The body of an optical encoder on a servo motor, 6,000 a year. It holds bearings, lamp and circuit board in line. z = 0 is the face that bears on a spring mount; z points to the board.

- Two bearings 12 × 21 × 5 with a 1.5 mm wave washer between them, from z = −8.9 to 2.6. They are pushed in from the front and need a stop at the rear; glue holds their outer rings against the washer's 20 N.
- The front end enters a 28 mm bore.
- A glass disc 36 mm across turns from z = 5.6 to 6.6, on a hub 14.5 mm across where it leaves the bearings, and 22 mm across from z = 4.1 to the disc.
- Lamp: 4.7 mm can at (−15.5, 0), shining at the disc. Its sleeved wires, 3.6 mm, pass to the board at (−22, 0).
- Board: 52 mm across, underside at z = 7.8.
- On a 44 mm circle: three M2.5 board screws from 0°, two 2 mm dowels at 150° and 330°, two M3 mount screws at 90° and 270°.
- No stray light; near 106 °C.

Bearing seat, board face and dowel holes decide whether the detector reads the right tracks, so the body is turned from 6061-T6. The holes are then drilled in a jig that locates in the bearing seat. Black anodising insulates the board and, with a dye that also absorbs the lamp's infrared, swallows stray light.

The nose is 25 mm across: 2 mm of wall round the 21.02 mm seat, and 1.5 mm of air in the 28 mm bore. At the rear a lip 1 mm thick with an 18 mm bore stops the bearings and lets the hub through.

Behind the lip, a room 38 mm across leaves 1 mm round the glass disc. The 50 mm outside leaves a ring 6 mm wide, and the 44 mm circle of screws and dowels runs along its middle. The ring's end at 7.8 mm is the board's seat. The M2.5 threads are blind, the mount threads go through, and the lamp sits in a 4.8 mm hole.

The model, in FreeCAD:

```python
"""Encoder body."""

import math
import FreeCAD as App
import Part
from FreeCAD import Vector

FLANGE_L = 16
FRAME_L = 73
BRACKET_L = 7
HOUSING_L = 33
FRAME_AT = FLANGE_L
BRACKET_AT = FRAME_AT + FRAME_L
HOUSING_AT = BRACKET_AT + BRACKET_L
COVER_AT = HOUSING_AT + HOUSING_L
CHAMFER = 0.3
PITCH = {2.5: 0.45, 3: 0.5, 4: 0.7, 5: 0.8, 14: 1.5}
DRILL_POINT = 118
ENCODER_BEARING = (12, 21, 5, 14.9)  # 6801
SLIP = 0.02
WING_BOSS_H = 2.5
ENCODER_BEARINGS_AT = 123
PRELOAD_H = 1.5
MOUNT_T = 0.4
MOUNT_SCREW = 3
MOUNT_AT = COVER_AT + WING_BOSS_H
ENCODER_AT = MOUNT_AT + MOUNT_T
ENCODER_D, ENCODER_ROOM_D, ENCODER_NOSE_D, ENCODER_LIP_D, ENCODER_LIP_T, ENCODER_PCD = 50, 38, 25, 18, 1, 44
ENCODER_LIP_AT = ENCODER_BEARINGS_AT + 2 * ENCODER_BEARING[2] + PRELOAD_H
ENCODER_FLOOR_AT = ENCODER_LIP_AT + ENCODER_LIP_T
TABLE_T = 1.5
TABLE_AIR = 0.5
CODE_DISC_T = 1
TRACK_R = 15.5
CODE_DISC_AT = ENCODER_FLOOR_AT + TABLE_AIR + TABLE_T
DETECTOR_H, DETECTOR_GAP = 0.9, 0.3  # the lamp's 3 degrees blur an edge by 0.03 over the gap, against a line pitch of 0.38
ENCODER_BOARD_AT = CODE_DISC_AT + CODE_DISC_T + DETECTOR_GAP + DETECTOR_H
BOARD_SCREW = 2.5
BOARD_THREAD = 5.5
DOWEL_D = 2
DOWEL_ANGLE = 150
LAMP_HOLE = 4.8
LAMP_LEAD_HOLE = 3.7


def tan(degrees):
    return math.tan(math.radians(degrees))


def polar(radius, degrees):
    return radius * math.cos(math.radians(degrees)), radius * math.sin(math.radians(degrees))


def circle_of(pcd, count, start=0):
    return [polar(pcd / 2, start + 360 * k / count) for k in range(count)]


def on_level(points, z):
    return [(x, y, z) for x, y in points]


MOUNT_XY = circle_of(ENCODER_PCD, 2, 90)
BOARD_XY = circle_of(ENCODER_PCD, 3)
DOWEL_XY = circle_of(ENCODER_PCD, 2, DOWEL_ANGLE)


def section(*points):
    """Half section to be revolved about z; a corner is (radius, z)."""
    corners = [Vector(r, 0, z) for r, z in points]
    return Part.Face(Part.makePolygon(corners + corners[:1]))


def revolved(face):
    return face.revolve(Vector(0, 0, 0), Vector(0, 0, 1), 360)


def tapped_hole(d, depth):
    """A blind tapped hole from z = 0 downward: thread, two more pitches of core hole, and the drill's point."""
    core, floor = (d - PITCH[d]) / 2, depth + 2 * PITCH[d]
    return revolved(section((0, 1), (d / 2, 1), (d / 2, -depth), (core, -depth), (core, -floor), (0, -floor - core / tan(DRILL_POINT / 2))))


ENCODER_NOSE, ENCODER_LIP = ENCODER_BEARINGS_AT - ENCODER_AT, ENCODER_LIP_AT - ENCODER_AT
ENCODER_FLOOR, ENCODER_TOP = ENCODER_FLOOR_AT - ENCODER_AT, ENCODER_BOARD_AT - ENCODER_AT
LAMP_XY, LAMP_LEAD_XY = (-TRACK_R, 0), (-ENCODER_PCD / 2, 0)


def through_hole(d, xy):
    """A hole through the flange."""
    return Part.makeCylinder(d / 2, ENCODER_TOP + 2, Vector(xy[0], xy[1], -1))


seat = (ENCODER_BEARING[1] + SLIP) / 2
body = revolved(section((seat + CHAMFER, ENCODER_NOSE), (ENCODER_NOSE_D / 2, ENCODER_NOSE), (ENCODER_NOSE_D / 2, 0), (ENCODER_D / 2, 0), (ENCODER_D / 2, ENCODER_TOP), (ENCODER_ROOM_D / 2, ENCODER_TOP),
                        (ENCODER_ROOM_D / 2, ENCODER_FLOOR), (ENCODER_LIP_D / 2, ENCODER_FLOOR), (ENCODER_LIP_D / 2, ENCODER_LIP), (seat, ENCODER_LIP), (seat, ENCODER_NOSE + CHAMFER)))

holes = [through_hole(LAMP_HOLE, LAMP_XY), through_hole(LAMP_LEAD_HOLE, LAMP_LEAD_XY)]
holes += [tapped_hole(BOARD_SCREW, BOARD_THREAD).translated(Vector(*point)) for point in on_level(BOARD_XY, ENCODER_TOP)]
holes += [through_hole(MOUNT_SCREW, xy) for xy in MOUNT_XY]
holes += [through_hole(DOWEL_D, xy) for xy in DOWEL_XY]
for hole in holes:
    body = body.cut(hole)

result = body
Part.show(result)
```
